Design the cover that closes a busbar box and keeps three phases apart. Zero is the box's rim, mid-length and mid-depth.

The mouth is 129.7 x 11.2 mm in 0.9 mm walls that lean in 0.5°; the floor is at -13.8. Ribs on the front wall reach -9.9, and -8.2 under the front spine. The box copies your material.

Three copper spines, 96.2 x 1.2 mm, stand from -8.0 to +0.3 at y -3.9, 0, 3.9, centred on x -14, 0, 14. Your part locates them while the box goes on. Each has legs 6.2 mm wide at its centre and 45 mm either side, dropping past -16, where the middle and rear ones turn forward to y -4.4. At x -26.5 and 18.5, floor edges stand 1.4 mm from the rear legs.

Creepage: 8 mm between phases and out through a leaking seam; gaps under 1.5 mm count as bridged. A hand presses with 100 N; faults push neighbouring spines with 5 N/mm. 100,000 a year.

A leaking seam must not matter, so a skirt runs 9.6 mm down inside the wall, past the spines' lower edges. It stops 0.3 mm above the ribs.

Two unbroken barriers hang to -13.2. The outer spines sit in 1.3 mm channels beside them. The middle spine stands 1.6 mm clear, because its legs pass the barrier tips and a smaller gap would count as bridged. Braces every 11.25 mm hold it: 5 N/mm gives 56 N each, about 16 MPa. The front barrier is cut 1 mm shorter over the two floor edges, which opens its gap to the floor from 0.6 to 1.6 mm.

Stops at the spine ends carry 0.4 mm crush ridges, with 0.05 mm of play. The hand's push goes straight into the spines' top edges.

It is injection moulded in PA6-GF30 V0, CTI 600, with 0.5° of draft and no undercuts. A band 1.2 mm deep, 0.3 mm a side over the mouth, melts into the wall under ultrasonic welding.

The part in build123d (millimetres):

```python
"""Lid. Its origin lies in the face that seats on the rim; HEIGHT, SPINE_TOP and the _Z constants count from 31 below it."""

from math import radians, tan
from build123d import *

LENGTH, DEPTH, HEIGHT = 131.5, 13, 32.3
GROUPS, GROUP_PITCH, PITCH = 3, 45, 14  # each spine has three legs, 45 apart; the phases are set off by 14
STRIP = 1.2
LEG_W = 6.2
SPINE_TOP = 31.3
SPINE_PITCH = 3.9
DRAFT = 0.5
RIM_Z = 31
GROUP_W = 38.8
WALL, INSIDE_R = 0.9, 0.4
LONG_PLAY = 0.25
LEAD_IN = 0.3
RIB = 0.9
LID_INSET, LID_R, LID_EDGE_R = 0.3, 1, 0.9
SHEAR, WELD_H, WELD_LEAD = 0.3, 1.2, 30  # ultrasonic shear joint: interference, depth, angle of its lead
SKIRT_Z, SKIRT_PLAY = 21.4, 0.05  # 10 of creepage from copper to the outside of the seam
CHANNEL_W, BRACE_SLOT = 1.3, 1.25  # at their roots
BARRIER_T, BARRIER_Z = 1.05, 17.8
RELIEF_W, RELIEF_Z = 4, 18.8
BRACES, BRACE_PITCH, BRACE_Z = 9, GROUP_PITCH / 4, 26.5
CRUSH, END_PLAY = 0.4, 0.05  # ridge on each spine stop, and the play left at its crest
SPINE_L = (GROUPS - 1) * GROUP_PITCH + LEG_W
PHASES = (-1, 0, 1)  # L1, L2, L3: left to right, and front to back
GROUP_X = [(i - (GROUPS - 1) / 2) * GROUP_PITCH for i in range(GROUPS)]


def tapered(width, top, bottom, angle=DRAFT):
    """Corners of an outline that narrows from its top downward."""
    low = width / 2 - (top - bottom) * tan(radians(angle))
    return [(-low, bottom), (low, bottom), (width / 2, top), (-width / 2, top)]


def downward(z):
    """The level plane at height z, facing down."""
    return Plane((0, 0, z), x_dir=(1, 0, 0), z_dir=(0, 0, -1))


bore_l, bore_w = LENGTH - 2 * WALL, DEPTH - 2 * WALL
skirt_l, skirt_w = bore_l - 2 * LONG_PLAY, bore_w - 2 * SKIRT_PLAY
skirt_t = (skirt_w - CHANNEL_W) / 2 - SPINE_PITCH
barrier_y = SPINE_PITCH - (CHANNEL_W + BARRIER_T) / 2
ceiling = downward(SPINE_TOP - RIM_Z)
with BuildPart() as lid:
    with BuildSketch(Plane.XY):
        RectangleRounded(LENGTH - 2 * LID_INSET, DEPTH - 2 * LID_INSET, LID_R)
    extrude(amount=HEIGHT - RIM_Z, taper=DRAFT)
    fillet(lid.edges().group_by(Axis.Z)[-1], LID_EDGE_R)
    # Weld band, whose lead centres the lid in the mouth
    with BuildSketch(downward(0)):
        RectangleRounded(bore_l + 2 * SHEAR, bore_w + 2 * SHEAR, INSIDE_R + SHEAR)
    extrude(amount=WELD_H, taper=DRAFT)
    extrude(lid.faces().sort_by(Axis.Z)[0], amount=(SHEAR + LONG_PLAY) / tan(radians(WELD_LEAD)), taper=WELD_LEAD)
    # Skirt all round, between the copper and the seam
    with BuildSketch(downward(0)):
        RectangleRounded(skirt_l, skirt_w, INSIDE_R)
    extrude(amount=RIM_Z - SKIRT_Z, taper=DRAFT)
    with BuildSketch(ceiling):
        Rectangle(skirt_l - 2 * skirt_t, skirt_w - 2 * skirt_t)
    extrude(amount=SPINE_TOP - SKIRT_Z, taper=-DRAFT, mode=Mode.SUBTRACT)
    chamfer(lid.faces().sort_by(Axis.Z)[0].inner_wires().edges(), LEAD_IN)
    # Two unbroken barriers between the phases, bevelled toward the outer channels
    with BuildSketch(ceiling):
        with GridLocations(0, 2 * barrier_y, 1, 2):
            Rectangle(skirt_l - skirt_t / 2, BARRIER_T)
    extrude(amount=SPINE_TOP - BARRIER_Z, taper=DRAFT)
    roots = lid.edges(Select.LAST).filter_by(Axis.X).group_by(Axis.Z)[-1]
    fillet([e for e in roots if abs(e.center().Y) < barrier_y], INSIDE_R)
    tips = lid.edges().group_by(Axis.Z)[0].sort_by(Axis.Y)
    chamfer([tips[0], tips[-1]], LEAD_IN)
    # The front barrier stays 1.5 clear of the two floor edges that stand close to the rear spine's legs
    with BuildSketch(Plane.XZ):
        with Locations([(x + GROUP_W / 2 - WALL, -RIM_Z) for x in GROUP_X[:-1]]):
            Polygon(*tapered(RELIEF_W, RELIEF_Z, BARRIER_Z, -DRAFT), align=None)
    extrude(amount=DEPTH, mode=Mode.SUBTRACT)
    # Braces hold the middle spine over 1.5 clear of the barriers; those at its legs run deeper
    for pitch, count, z in ((BRACE_PITCH, BRACES, BRACE_Z), (GROUP_PITCH, GROUPS, SKIRT_Z)):
        with BuildSketch(ceiling):
            with GridLocations(pitch, 0, count, 1):
                Rectangle(RIB, 2 * barrier_y)
            Rectangle(LENGTH, BRACE_SLOT, mode=Mode.SUBTRACT)
        extrude(amount=SPINE_TOP - z, taper=DRAFT)
        tips = lid.edges(Select.LAST).group_by(Axis.Z)[0]
        chamfer([e for e in tips if abs(e.center().Y) < STRIP], 2 * LEAD_IN)
    # A stop across the channel at each end of a spine, with a ridge that the copper can crush
    with BuildSketch(ceiling):
        for phase in PHASES:
            across = SPINE_PITCH - barrier_y if phase else barrier_y
            with Locations((phase * PITCH, -phase * SPINE_PITCH)), PolarLocations(SPINE_L / 2 + END_PLAY, 2):
                Polygon((0, 0), (CRUSH, -CRUSH), (CRUSH, -across), (CRUSH + STRIP, -across),
                        (CRUSH + STRIP, across), (CRUSH, across), (CRUSH, CRUSH), align=None)
    extrude(amount=SPINE_TOP - BRACE_Z, taper=DRAFT)

result = lid.part
```
